Design the first reduction gear behind the motor in a robot vacuum's wheel drive. It turns freely on a fixed 2 mm steel pin, between two plastic thrust faces 7.65 mm apart, the lower 4.5 mm across and the upper 5 mm. Heights below count from the lower face.

Input: a brass pinion 11.18 mm away, with 15 teeth of normal module 0.4, a right-hand helix of 15 degrees and a shift of +0.3, from 2.65 to 7.65 high. Reduce by 2.6.

Output: a nylon spur wheel 13.5 mm away, with 39 teeth of module 0.5 and a shift of −0.4, from 0.25 to 3.45 high. Reduce by 2.6 again. This wheel is 20.1 mm across and turns underneath, with a 9.4 mm pinion on its top that reaches 7.35 high, so stay clear of its top and of that pinion.

The gear runs at 2,485 rpm in grease. In a stall it carries 36 mN m. It should be quiet, and we need 200,000 a year.

Two reductions of 2.6 call for a 39-tooth helical wheel and a 15-tooth spur pinion, and I make them as one piece. Acetal suits both mates, brass on one side and nylon on the other, and slides well on a steel pin.

A mould gives the bore, the spur pinion and a plain rim in one shot. Helical teeth would need a cavity that turns as the part leaves it, so they are hobbed into the rim afterwards.

The wheel is 3 mm wide and passes 0.8 mm above the next wheel and 0.46 mm from the pinion on it. It is dished to a 1.6 mm web so that the plastic cools evenly. The bore is 2.1 mm, and the length of 7.35 mm leaves 0.15 mm of play at each end. Three gates break off in the dish, away from the bore. They stand 12 degrees from a pinion tooth, in line with the pinion's gaps, so that their flows meet in the middle of a tooth. In line with the wheel's gaps they would stand only 4.6 degrees from a pinion tooth, and the flows would meet at the root of three pinion teeth.

In a stall the pinion's teeth carry 36 / 3.75 = 9.6 N, which is light for module 0.5.

The model, in FreeCAD:

```python
"""First gear, about its own axis at X = Y = 0. Z points up, and the lower thrust face is at Z = -10.35."""

import math

import FreeCAD as App
import Part
from FreeCAD import Vector


def polar(radius, angle, z=0):
    return Vector(radius * math.cos(math.radians(angle)), radius * math.sin(math.radians(angle)), z)


def lean(height, angle):
    """How far a drafted side leans over a height."""
    return abs(height) * math.tan(math.radians(angle))


class Teeth:
    """A ring of involute teeth between two levels."""

    def __init__(self, module, count, shift, low, high, helix=0):
        self.module = module
        self.count = count
        self.shift = shift
        self.low = low
        self.high = high
        self.helix = helix
        self.pitch_r = module * count / 2 / math.cos(math.radians(helix))
        self.tip_r = self.pitch_r + module * (1 + shift)
        self.root_r = self.pitch_r - module * (1.25 - shift)

    def twist(self, height):
        return math.degrees(height * math.tan(math.radians(self.helix)) / self.pitch_r)


INSIDE_R = 0.5
LEAD_IN = 0.3
PRESSURE_ANGLE = 20
THINNING = 0.05  # taken off each tooth for backlash
ROOT_FILLET = 0.38  # in modules, as on the ISO 53 rack
FIRST_WHEEL = Teeth(0.4, 39, -0.3, -6.1, -3.1, helix=-15)
FIRST_PINION = Teeth(0.5, 15, 0.4, -10.2, FIRST_WHEEL.low)
GEAR_WEB, GEAR_RIM, GEAR_HUB_WALL = 1.6, 1.3, 1.2
GATES, GATE_D, GATE_R, PIP_DRAFT = 3, 1, 4.2, 8  # a stepped gear's ring of pin gates
END_PLAY = 0.15  # at each end of the gear
PIN_D = 2
PIN_PLAY = 0.1
SOCKET_END = -2.7


def post(at, radius, end, angle=0):
    """A round boss or hole from a point up to a level; it narrows on the way by the angle."""
    height = end - at.z
    if angle:
        return Part.makeCone(radius, radius - lean(height, angle), height, at)
    return Part.makeCylinder(radius, height, at)


def seat(diameter, mouth, floor):
    """A bore with a chamfer at its mouth."""
    at = Vector(0, 0, mouth)
    bore = post(at, diameter / 2, floor)
    return bore.fuse(post(at, diameter / 2 + LEAD_IN, mouth + 2 * LEAD_IN, 45))


def tooth_outline(teeth):
    """Involute teeth with rounded roots in plan, with one tooth on +X."""
    pressure = math.atan(math.tan(math.radians(PRESSURE_ANGLE)) / math.cos(math.radians(teeth.helix)))
    base_r = teeth.pitch_r * math.cos(pressure)
    half = (math.pi / 2 + 2 * teeth.shift * math.tan(math.radians(PRESSURE_ANGLE))) / teeth.count - THINNING / 2 / teeth.pitch_r

    def half_angle(radius):
        roll = math.acos(min(base_r / radius, 1))
        return math.degrees(half + math.tan(pressure) - pressure - math.tan(roll) + roll)

    step = 360 / teeth.count
    radii = [teeth.root_r] + [base_r + (teeth.tip_r - base_r) * (k / 4) ** 1.5 for k in range(5)]
    flank = Part.BSplineCurve()
    flank.interpolate([polar(radius, -half_angle(radius)) for radius in radii])
    side = flank.toShape()

    # The root fillet touches the flank where its centre is one fillet radius outside the root circle
    fillet_r = ROOT_FILLET * teeth.module
    first, last = flank.FirstParameter, flank.LastParameter
    for _ in range(60):
        touch = (first + last) / 2
        along = side.tangentAt(touch)
        centre = side.valueAt(touch) + Vector(along.y, -along.x, 0) * fillet_r
        if centre.Length < teeth.root_r + fillet_r:
            first = touch
        else:
            last = touch
    root_angle = math.degrees(math.atan2(-centre.y, centre.x))
    foot, top = polar(teeth.root_r, -root_angle), side.valueAt(touch)
    inward = (foot + top) * 0.5 - centre
    middle = centre + inward * (fillet_r / inward.Length)

    fillet = Part.Arc(foot, middle, top).toShape()
    rising = flank.toShape(touch, flank.LastParameter)
    tip_angle = half_angle(teeth.tip_r)
    tip = Part.Arc(polar(teeth.tip_r, -tip_angle), polar(teeth.tip_r, 0), polar(teeth.tip_r, tip_angle)).toShape()
    falling, far_fillet = [edge.mirror(Vector(0, 0, 0), Vector(0, 1, 0)) for edge in (rising, fillet)]
    root = Part.Arc(polar(teeth.root_r, root_angle), polar(teeth.root_r, step / 2), polar(teeth.root_r, step - root_angle)).toShape()
    tooth = [fillet, rising, tip, falling, far_fillet, root]
    return Part.Wire([edge.rotated(Vector(0, 0, 0), Vector(0, 0, 1), k * step) for k in range(teeth.count) for edge in tooth])


def toothed(teeth):
    """A ring of teeth; a helical one has its tooth on +X at its lower face."""
    outline, width = tooth_outline(teeth), teeth.high - teeth.low
    if teeth.helix:
        spine = Part.Wire([Part.makeLine(Vector(0, 0, 0), Vector(0, 0, width))])
        pitch = 360 / abs(teeth.twist(width)) * width
        guide = Part.makeHelix(pitch, width, teeth.pitch_r, 0, teeth.helix < 0)
        sweep = Part.BRepOffsetAPI.MakePipeShell(spine)
        sweep.setAuxiliarySpine(guide, True, 0)
        sweep.add(outline)
        sweep.build()
        sweep.makeSolid()
        ring = sweep.shape()
    else:
        ring = Part.Face(outline).extrude(Vector(0, 0, width))
    return ring.translated(Vector(0, 0, teeth.low))


def dish(inner_r, outer_r, face, floor):
    """The room that cores a wheel out from its upper face, between hub and rim."""
    side = lean(face - floor, 3)
    at = Vector(0, 0, floor)
    room = Part.makeCone(outer_r - side, outer_r, face - floor, at)
    room = room.cut(Part.makeCone(inner_r + side, inner_r, face - floor, at))
    corners = [e for e in room.Edges if abs(e.CenterOfMass.z - floor) < 1e-4]
    return room.makeFillet(INSIDE_R, corners)


def gate_places(teeth, radius, level, pitches=0.5):
    """A ring of pin gates, each in line with a tooth gap, so that the flows meet in the middle of a tooth and not at its root."""
    return [polar(radius, 360 * (k / GATES + pitches / teeth.count), level) for k in range(GATES)]


wheel = FIRST_WHEEL
pinion = FIRST_PINION

bore, low, high = PIN_D + PIN_PLAY, pinion.low, SOCKET_END - END_PLAY
hub_r, rim_r = bore / 2 + GEAR_HUB_WALL, wheel.root_r - GEAR_RIM
face, floor = wheel.high, wheel.low + GEAR_WEB

gear = toothed(wheel).cut(dish(hub_r, rim_r, face, floor))
gear = gear.fuse(toothed(pinion))
gear = gear.fuse(post(Vector(0, 0, low), hub_r, high)).removeSplitter()
gear = gear.cut(seat(bore, low, high))

# The gates break off on pips in the dish, clear of the hub's thrust face
pip_r = GATE_D / 2 + lean(high - floor, PIP_DRAFT)
pips = [post(at, pip_r, high, PIP_DRAFT) for at in gate_places(pinion, GATE_R, floor)]
gear = gear.multiFuse(pips).removeSplitter()

result = gear
Part.show(result)
```
